- Joins the elbow to the wrist of a robot arm, and covers the cables between them.
- Two aluminium spigots, both Ø69.4, enter its ends: 25 mm long at the elbow, 22 at the wrist. Their shoulders stand 277 mm apart.
- The spigots are bonded in, with a glue line of 0.1 mm. Welding isn't available.
- A Ø4 spring pin crosses each joint 7 mm from the shoulder. Both pins lie on one line along the arm, so that they clock elbow and wrist to each other.
- Worst load: 239 N m of bending, when the elbow's brake slips.
- The wrist's flange is Ø75, and the outside should run on flush from it.
- The arm carries its own weight, so mass counts.
- 1,500 a year.

Drawn 6061-T6 tube, Ø75 with a 3 mm wall, is nearly finished as bought. It weighs about 0.5 kg at 277 mm and meets the wrist's flange flush.

The inside of drawn tube isn't true enough for an even glue line. Both ends are therefore bored to Ø69.6, 26 mm deep, which leaves 0.1 mm round the spigots and 1 mm beyond the longer one. A short taper leads back to the raw bore, and a small chamfer at the mouth guides the spigot in.

Boring leaves 2.7 mm of wall. There 239 N m make 239,000 / 10,700 = 22 MPa. The edge of a pin hole may see three times that, 67 MPa, still far below yield. The two Ø4 holes are drilled in line, 7 mm from each end.

The model, in CadQuery:

```python
"""Forearm tube."""

import cadquery as cq

FOREARM = 392.25
EDGE = 0.4  # lead-in chamfers

SMALL_SPACING = 94.65  # from the port's axis to the axis of the joint that the output carries
SMALL_END = -43.4  # end of the housing, at the output

FORE_R = 37.5
FORE_WALL = 3
SIZING = 0.3
TUBE_SPIGOT = 25
BOND_PIN, BOND_PIN_AT = 4, 7  # a spring pin clocks each bond and backs it up
ELBOW_MOUTH = 62
FORE_COLLAR = 2
FORE_LONG = FOREARM - ELBOW_MOUTH - SMALL_SPACING - SMALL_END - FORE_COLLAR


def tube_outline(radius, wall, long):
    """Bored to size at both ends, for an even bond line."""
    raw, sized, deep = radius - wall, radius - wall + SIZING, TUBE_SPIGOT + 1
    return [
        (radius, 0),
        (radius, long),
        (sized + EDGE, long),
        (sized, long - EDGE),
        (sized, long - deep),
        (raw, long - deep - 1),
        (raw, deep + 1),
        (sized, deep),
        (sized, EDGE),
        (sized + EDGE, 0),
    ]


radius = FORE_R
wall = FORE_WALL
long = FORE_LONG

piece = (
    cq.Workplane("XZ")
    .polyline(tube_outline(radius, wall, long))
    .close()
    .revolve(360, (0, 0, 0), (0, 1, 0))
)

tube_pins = (
    cq.Workplane("YZ", origin=(radius - wall - 1, 0, 0))
    .pushPoints([(0, BOND_PIN_AT), (0, long - BOND_PIN_AT)])
    .circle(BOND_PIN / 2)
    .extrude(wall + 2)
)

result = piece.cut(tube_pins)
```
